Design the base on which a folding camera mast stands. It lies on top of a channel, 50 mm wide, that runs along the robot's roof and ends at the roof's front edge.

Distances forward from the rear fixing screw:
- M8 screws into the roof at 0 and 100 mm, with 14 mm heads on top.
- A hinge block, 20 wide and 32 long, from 8 to 40 mm. Two M5 screws hold it from underneath, at 14.5 and 33.5 mm.
- Cables rise into the mast at 60 mm through a 16 mm hole in the channel, in a rubber grommet that grips both parts, 8 mm in all; the channel is 3 mm thick.
- The upright mast rests two toes on the base between 96 and 115 mm, 12.5 to 16.5 mm either side of the middle.
- The roof ends at 120 mm.

Folding the mast puts up to 8 N·m on the hinge block. Rain and sun. 30 a year.

Everything sits on one flat face, so the base is a flat plate, laser-cut from aluminium sheet and powder coated. The grommet's 8 mm grip over a 3 mm channel gives its thickness, 5 mm.

That also suits the hinge block's screws. Their heads have to disappear on the underside, because the plate lies flat on the channel. The countersinks sit the heads 0.2 mm deep and leave about 2 mm of full metal above them. Folding at 8 N·m pulls 8 / 0.019 = 420 N on one M5, which is little.

The plate is 50 mm wide, like the channel, and 138 mm long: from 18 mm behind the rear screw to the roof's edge, so the mast's toes stand on it fully. Corners are rounded by 4 mm. Two 9 mm holes take the M8 screws and one of 16 mm the grommet.

CAD program (CadQuery, mm):

```python
"""Mast foot. y runs forward from the roof's middle, so the rear fixing screw lies at y = 730; z runs up from the channel's top."""

import cadquery as cq

CLEAR = {3: 3.4, 4: 4.5, 5: 5.5, 6: 6.6, 8: 9, 10: 11}  # ISO 273 medium clearance holes
SUNK_HEADS, SUNK_BELOW = {5: 11.2, 6: 13.4}, 0.2  # ISO 10642 heads, and how far they lie under a face that bears on another
ROOF_L = 1700
RAIL = 40
FRONT_Y = (ROOF_L - RAIL) / 2
RAIL_PAIR = 210  # from one roof rail forward to the next, which takes the rear screw
DRIVE_RAIL_Y = 520
TRAY_RAIL_Y = DRIVE_RAIL_Y + RAIL_PAIR
DUCT_W = 50
MAST_Y = 790
HINGE_BACK = 36
HINGE_Y = MAST_Y - HINGE_BACK
FOOT_T = 5
FOOT_BACK = 712
CABLE_HOLE = 16
HINGE_SCREW_Y = 9.5

foot = (
    cq.Workplane("XY")
    .center(0, (FOOT_BACK + ROOF_L / 2) / 2)
    .rect(DUCT_W, ROOF_L / 2 - FOOT_BACK)
    .extrude(FOOT_T)
    .edges("|Z")
    .fillet(4)
    .faces(">Z")
    .workplane(origin=(0, 0, 0))
    .pushPoints([(0, TRAY_RAIL_Y), (0, FRONT_Y)])
    .hole(CLEAR[8])
    .faces(">Z")
    .workplane(origin=(0, MAST_Y, 0))
    .hole(CABLE_HOLE)
    .faces("<Z")
    .workplane(origin=(0, HINGE_Y, 0))
    .pushPoints([(0, s * HINGE_SCREW_Y) for s in (-1, 1)])
    .cskHole(CLEAR[5], SUNK_HEADS[5] + 2 * SUNK_BELOW, 90)
)

result = foot
```
